The disc of a DN150 butterfly valve turns on two short vertical shafts. This one carries its lower end and is not driven from outside. Depths are in mm below the pipe's axis.

- It turns with the disc, whose socket measures 17.05 by 18.05 mm and runs from 51 to 74.
- It passes a 21.4 mm hole in the rubber liner, from 74 to 82.
- It runs in 22 mm bushes at 82 to 102 and 105 to 120. An O-ring of 2 mm cord sits between them in a 25 mm bore.
- A screw plug closes the bore, with its inner end at 129. Without the plug the bore is open down to 145.
- The shaft goes in from below and must come out that way for service.
- The shut disc puts 14.1 kN on it sideways at 63, a quarter turn each stroke. Water at 16 bar can press it down.
- Water is at 2 to 70 °C. Yearly need: 4,000.

With bushes centred only 20.5 mm apart, the inner one takes 14.1 × 49.5 / 20.5 = 34 kN and the outer one 20 kN. At a friction of 0.05 they resist with 54 kN × 0.05 × 11 mm = 30 Nm. Flats of 16.95 by 17.95 mm carry this, so the shaft slides in its bushes and not in the disc.

Bending peaks at the inner bush: 14.1 kN × 29 mm = 410 Nm, or 395 MPa at 21.95 mm diameter. That calls for 420 stainless, hardened and tempered. The shaft is turned from bar, its flats are milled and its running surface is ground.

The drive end is only 21 mm across, so the edges of the flats clear the liner's hole and spare the O-ring. The other end stops 0.4 mm short of the plug, which takes the water's push.

That end lies 16 mm inside the bore, out of a fitter's grip, so it has an M8 hole for a puller.

The model, in build123d:

```python
"""Lower shaft."""

from math import radians, tan
from build123d import *

SQUARE = 17
BOSS_Z = -145
PLUG_L = 16
FLAT_Z = 73
HUB_SQUEEZE = 1
HUB_END = FLAT_Z + HUB_SQUEEZE
SHAFT_D = 22
SHAFT_END = 52
PLAY = 0.05
SHAFT_R, DRIVE_R, SHOULDER = (SHAFT_D - PLAY) / 2, 10.5, HUB_END + 0.5  # the drive ends are turned down to pass O-ring and liner
DRIVE_W = SQUARE + 1
FLAT_CHAMFER = 1
LEAD_IN = 1
LOWER_END = BOSS_Z + PLUG_L + 0.4
DOWN = (Align.CENTER, Align.CENTER, Align.MAX)


def turned(*points):
    """The solid of an (r, z) outline about z."""
    with BuildPart() as part:
        with BuildSketch(Plane.XZ):
            Polygon(*points, align=None)
        revolve()
    return part.part


def drilled(d, depth):
    """A blind hole from z = 0 down, with the point of a 140 degree drill."""
    return turned((0, 0), (0, -depth - d / 2 * tan(radians(20))), (d / 2, -depth), (d / 2, 0))


def flats(width, length):
    """What is milled off a shaft from its end at z = 0 down: four flats, each with a lead-in."""
    with BuildPart() as waste:
        Cylinder(SHAFT_D, length, align=DOWN)
        with BuildPart(mode=Mode.SUBTRACT) as drive:
            Box(SQUARE - PLAY, width - PLAY, length, align=DOWN)
            chamfer(drive.edges().group_by(Axis.Z)[-1], FLAT_CHAMFER)
    return waste.part


DRIVE_END = [(DRIVE_R - 1, SHAFT_END), (DRIVE_R, SHAFT_END + 2), (DRIVE_R, SHOULDER), (SHAFT_R, SHOULDER + LEAD_IN)]
DRIVE_L = SHOULDER - SHAFT_END

r = SHAFT_R
with BuildPart() as shaft:
    add(turned((0, -SHAFT_END), *[(x, -z) for x, z in DRIVE_END], (r, LOWER_END + 1), (r - 1, LOWER_END), (0, LOWER_END)))
    add(Pos(0, 0, -SHAFT_END) * flats(DRIVE_W, DRIVE_L), mode=Mode.SUBTRACT)
    add(Pos(0, 0, LOWER_END) * Rot(180) * drilled(8, 16), mode=Mode.SUBTRACT)  # M8 for a puller

result = shaft.part
```
